In a pneumatic gripper this part turns a piston's 9 mm stroke into 6 mm of travel at each of two jaws. From its centre, x along the jaws: their inner faces lie at y ±6.02 and have slots 8 mm wide and 3.3 mm deep through x 0 at 56.3° to x, rising toward -x on the +y side and toward +x on the other. Two fixed 4 mm pins at x ±8.5 guide it vertically; a 10 mm rod with a 7 mm spigot, 2 mm long, pushes from below with 563 N, and an M5 screw through the rod pulls with 507 N. Should one jaw stop first, 845 N acts sideways. The chamber is 22.5 mm high and 26 mm long between the closed jaws' heads; 4 mm felt discs, 3 mm thick, must oil the slots. Make 1,000 a year.

Sliding flanks under load need a hard skin, and ribs that take knocks need a tough core, so this is 16MnCr5: milled, case-hardened, then ground where it slides.

The block is 12 mm high. With 9 mm of stroke, that leaves 1.5 mm spare in the chamber. Its 25 mm length clears each closed jaw by 0.5 mm and leaves about 2 mm of steel outside the pin holes.

Each rib is 7.94 mm wide and 2.8 mm proud. If one jaw stops first, its flank carries 563 / 0.555 = 1,014 N on about 30 mm², or 34 MPa. Chamfers of 0.6 mm keep the flanks away from the slots' rounded roots. A groove 1.1 mm deep round each rib lets the wheel run out and holds grease.

The felt sits in a 2.1 mm pocket in each crown and touches the slot's floor. The spigot's seat is 7.1 mm wide and 3 mm deep, so the rod bears on its shoulder alone and keeps a little sideways play.

The part in build123d (millimetres):

```python
"""Driver."""

from math import atan, cos, degrees, radians, sin
from build123d import *

EDGE = 0.3  # broken edges and hole mouths
M5 = 5
PLAY = 0.04  # sliding gap on the pins and beside each jaw, before the jaws are coated
JAW_STROKE, PISTON_STROKE = 6, 9
CAM_RATIO = PISTON_STROKE / JAW_STROKE
CAM_ANGLE = degrees(atan(CAM_RATIO))  # between the slopes and the jaws' travel
CAM_RUN, CAM_RISE = cos(radians(CAM_ANGLE)), sin(radians(CAM_ANGLE))
CHANNEL_W = 24
DOWEL_D = 4
DOWEL_PITCH = 17
DOWEL_RUN = DOWEL_D + PLAY  # the driver's holes
DOWELS = [(side * DOWEL_PITCH / 2, 0) for side in (1, -1)]
LAND_W = 12
HEAD_Y = (LAND_W - PLAY) / 2
ROOT_R = 0.76  # inside corners of the hardened pieces
SLOT_W = 8
SLOT_LAND = 0.6
SPIGOT_SEAT_D, SPIGOT_SEAT_DEPTH = 7.1, 3  # ground deeper than the spigot reaches
DRIVER_L, DRIVER_H = 25, 12
RIB_W, RIB_H = SLOT_W - 0.06, 2.8
RIB_EDGE = 0.6  # the rib's flanks end about 0.4 short of the slot's unground root
RIB_RELIEF_W, RIB_RELIEF_DEPTH = 3.3, 1.1  # run-out for the wheel and room for grease
WICK_D = 4
WICK_POCKET = 2.1


def rib_outline():
    # Corners of a rib on the driver's side, with a land on each of its two sharp ends; it runs on past top and bottom
    z, land = DRIVER_H / 2 + 2 * ROOT_R, DRIVER_H / 2 - SLOT_LAND
    x = (RIB_W / 2 + land * CAM_RUN) / CAM_RISE
    return [(way * u, way * v) for way in (1, -1) for u, v in ((x, land), (x, z), ((z * CAM_RUN - RIB_W / 2) / CAM_RISE, z))]


def rib_relief():
    # The groove round a rib's root, down from z = 0
    with BuildPart() as relief:
        with BuildSketch():
            Polygon(*rib_outline(), align=None)
            offset(amount=RIB_RELIEF_W, kind=Kind.INTERSECTION)
            Polygon(*rib_outline(), align=None, mode=Mode.SUBTRACT)
        extrude(amount=-RIB_RELIEF_DEPTH)
        fillet(relief.edges().group_by(Axis.Z)[0], ROOT_R)
    return relief.part


# A block with a slanted rib on each side and a hole for each dowel
relief = rib_relief()
with BuildPart() as driver:
    Box(DRIVER_L, 2 * HEAD_Y, DRIVER_H)
    for side in (-1, 1):
        face = Plane((0, side * HEAD_Y, 0), x_dir=(-side, 0, 0), z_dir=(0, side, 0))
        with Locations(face):
            add(relief, mode=Mode.SUBTRACT)
        with BuildSketch(face):
            Polygon(*rib_outline(), align=None)
        extrude(amount=RIB_H)
        chamfer(driver.edges().group_by(Axis.Y)[0 if side < 0 else -1], RIB_EDGE)
        with BuildSketch(face.offset(RIB_H)):
            Circle(WICK_D / 2)
        extrude(amount=-WICK_POCKET, mode=Mode.SUBTRACT)
        fillet(driver.edges(Select.LAST).filter_by(GeomType.CIRCLE).sort_by_distance((0, 0, 0))[0], ROOT_R)
    Box(DRIVER_L, CHANNEL_W, DRIVER_H, mode=Mode.INTERSECT)
    with Locations(Location((0, 0, -DRIVER_H / 2), (180, 0, 0))):
        CounterSinkHole(SPIGOT_SEAT_D / 2, SPIGOT_SEAT_D / 2 + EDGE, SPIGOT_SEAT_DEPTH, 90)
        Hole(M5 / 2)
    seat_floor = driver.faces().filter_by(Plane.XY).sort_by(Axis.Z)[1]
    fillet(seat_floor.outer_wire().edges(), ROOT_R)
    with Locations(*DOWELS):
        Hole(DOWEL_RUN / 2)
    chamfer(driver.edges(Select.LAST).filter_by(GeomType.CIRCLE), EDGE)

result = driver.part
```
